- 400 a year, four to each welding cell.
- The part joins the edge of a side screen to a 60 mm square steel post. It stands on the post's face, outside the screen, from 130 to 2,200 mm above the floor.
- Three polycarbonate panels, 6 mm thick, lie against it one above the other. Their edges stay 3 mm off the post.
- Panel screws are M6 × 12 and come from inside the cell through 9 mm holes. They sit 18 mm from the post's face, at 100, 590, 790, 1,280, 1,480 and 1,970 mm above the part's lower end.
- Strips that join the panels begin 33 mm from the post.
- Load: a 500 N push on the screen beside one screw, from either side.

A long, straight part with six threads is a flat bar, so I saw it from 30 × 6 mm S235 and drill and tap it in one jig. It is 2,070 mm long and is welded to the post on edge.

The 6 mm thickness comes from the screws. After the panel, 6 mm of each M6 × 12 is left, and the bar gives it almost six threads. No nuts are needed outside, so the screen is screwed on from inside the cell alone.

The 30 mm width leaves 9 mm of steel beyond each hole and stays 3 mm short of the joining strips.

A 500 N push at one screw bends the bar at the post: 500 × 18 / 360 mm³ = 25 MPa, if only 60 mm of its length helps.

The model, in FreeCAD:

```python
"""Side fin."""

import FreeCAD as App
import Part
from FreeCAD import Vector

FENCE_H = 2200
FIN = (6, 30)
FIN_HOLE = 18
PANEL_INSET = 100
SIDE_Z = 130
BAND = (FENCE_H - SIDE_Z) / 3
SIDE_FIN_HOLES = [k * BAND + z for k in range(3) for z in (PANEL_INSET, BAND - PANEL_INSET)]


def fin_holes(heights):
    return [Part.makeCylinder(6 / 2, FIN[0] + 2, Vector(-FIN[0] / 2 - 1, FIN_HOLE, z), Vector(1, 0, 0)) for z in heights]


length = FENCE_H - SIDE_Z
heights = SIDE_FIN_HOLES

bar = Part.makeBox(FIN[0], FIN[1], length, Vector(-FIN[0] / 2, 0, 0))
bar = bar.cut(fin_holes(heights))

result = bar
Part.show(result)
```
